Operators of our wall printer need their controls and sockets in one place on the tower, 1.0 to 1.3 m above the floor. Design the housing; 300 a year. Behind it is the side of the electronics box, an upright earthed sheet 48.2 mm back from the front plane, through which the wires pass. It reaches 47 mm from the column's edge to the operator's right. Just beyond, 49 mm from that edge, stands a drive motor, whose top is 1.05 m above the floor and whose rear is 20 mm behind the front plane; leads that leave sideways pass behind it. Two M3 standoffs on that sheet, one 234 mm above the other and both 12 mm from the column's edge, hold the housing from the front.

To fit: a C14 mains inlet with switch, snap-in for 1.2 mm sheet, cut-out 27.5 x 47.5 mm, flange 31 x 51.5; an emergency stop, 16 mm thread, 30 mm head, 34 mm deep behind the panel; a USB socket and a reset button, 16 mm threads, heads 21 and 18 mm; two 8 mm lamps; three M12 cable glands for leads that leave sideways and downward; and an M4 earth stud. It carries 230 V inside and gets knocked.

Mains inside and knocks outside call for an earthed metal box, and the inlet's snaps are made for 1.2 mm sheet. So it's a folded pan of 1.2 mm DC01 steel, powder coated, with an M4 stud hole in one side for the earth.

The pan is 46 mm wide and 255 high. Its four walls are 48.2 mm deep and end on the box's side, which closes it. Behind the stop button that leaves 14 mm for wires.

The fittings stand in one column, as the inlet's 31 mm flange leaves no room beside it. From the top: two lamps, the inlet, the stop, USB and reset. The stop's 30 mm head has at least 11 mm free above and below, so a hand finds it alone.

Two glands leave through one side and one through the bottom, off the operator's face. The side ones sit 33 mm back, so their 15 mm hexagons stand 4 mm clear behind the motor. The two M3 holes lie near the top and bottom on the column's side, clear of everything else.

The model, in CadQuery:

```python
"""Console. Its face lies on z = 0, x points to the operator's left and y up.

The origin is the middle of the face; the column's edge lies at x = 24. The places listed for the face and the bottom gland count across to the right, so their sign is turned below.
"""

import math

import cadquery as cq

CLEAR = {3: 3.4, 4: 4.5, 5: 5.5}
STEEL_SHEET = 1.2
CELL = 25
CARRIAGE_Y = 30
CARRIAGE_T = 8
CARRIAGE_BACK = CARRIAGE_Y + CARRIAGE_T
COLUMN_BACK = CARRIAGE_BACK + CELL
BOX_W = 205
BOX_Y = 212.5
TRAY_W = BOX_W - 2 * STEEL_SHEET
CONSOLE_EARTH = (-6, 28)
GLAND_HOLE = 12.2
CONSOLE_X, CONSOLE_Z, CONSOLE_FACE = (26, 72), (1002, 1257), COLUMN_BACK
CONSOLE_W, CONSOLE_H = CONSOLE_X[1] - CONSOLE_X[0], CONSOLE_Z[1] - CONSOLE_Z[0]
CONSOLE_DEEP = BOX_Y - TRAY_W / 2 - CONSOLE_FACE
CONSOLE_POSTS, LAMPS, INLET_AT, STOP_AT, USB_AT, RESET_AT = [(-12, -117), (-12, 117)], [(0, 97), (0, 70)], (0, 36), (0, -18), (0, -55), (0, -86)
INLET_CUTOUT = (27.5, 47.5)  # IEC 60320 C14 inlet with switch and fuse
CONSOLE_GLANDS, CONSOLE_GLAND_DEEP, HOME_GLAND = (-104, -82), 33, (3, 15)


def folded_wall(across, span, t, high):
    """The wall on the +x edge, with its bend on an inner radius of t."""
    edge = across / 2
    x, z, c = edge - 2 * t, 2 * t, math.sqrt(0.5)
    bend = (
        cq.Workplane("XZ")
        .moveTo(x, 0)
        .threePointArc((x + 2 * t * c, z - 2 * t * c), (edge, z))
        .lineTo(edge - t, z)
        .threePointArc((x + t * c, z - t * c), (x, t))
        .close()
        .extrude(span / 2 - 3 * t, both=True)
    )
    wall = (
        cq.Workplane("XY", origin=(edge - t / 2, 0, z))
        .box(t, span - 2 * (t + 0.3), high - z, centered=(True, True, False))
    )
    return bend.union(wall)


def pan(length, width, t, high):
    """Sheet with its outside on z = 0 and all edges folded up to a height, on an inner radius of t, with corner reliefs."""
    sheet = (
        cq.Workplane("XY")
        .box(length - 4 * t, width - 6 * t, t, centered=(True, True, False))
        .union(cq.Workplane("XY").box(length - 6 * t, width - 4 * t, t, centered=(True, True, False)))
    )
    for turn, across, span in ((0, length, width), (90, width, length), (180, length, width), (270, width, length)):
        sheet = sheet.union(folded_wall(across, span, t, high).rotate((0, 0, 0), (0, 0, 1), turn))
    return sheet


t = STEEL_SHEET
console = pan(CONSOLE_W, CONSOLE_H, t, CONSOLE_DEEP)
for points, d in ((CONSOLE_POSTS, CLEAR[3]), (LAMPS, 8.2), ([STOP_AT, USB_AT, RESET_AT], 16.2)):
    console = console.cut(cq.Workplane("XY").pushPoints([(-u, v) for u, v in points]).circle(d / 2).extrude(t))
console = console.cut(
    cq.Workplane("XY").center(*INLET_AT).rect(*INLET_CUTOUT).extrude(t).edges("|Z").fillet(2)
)
console = console.cut(
    cq.Workplane("YZ", origin=(-CONSOLE_W / 2, 0, 0))
    .pushPoints([(v, CONSOLE_GLAND_DEEP) for v in CONSOLE_GLANDS])
    .circle(GLAND_HOLE / 2)
    .extrude(t)
)
console = console.cut(
    cq.Workplane("YZ", origin=(CONSOLE_W / 2, 0, 0)).pushPoints([CONSOLE_EARTH]).circle(4 / 2).extrude(-t)
)
console = console.cut(
    cq.Workplane("XZ", origin=(0, -CONSOLE_H / 2, 0))
    .pushPoints([(-HOME_GLAND[0], HOME_GLAND[1])])
    .circle(GLAND_HOLE / 2)
    .extrude(-t)
)

result = console
```
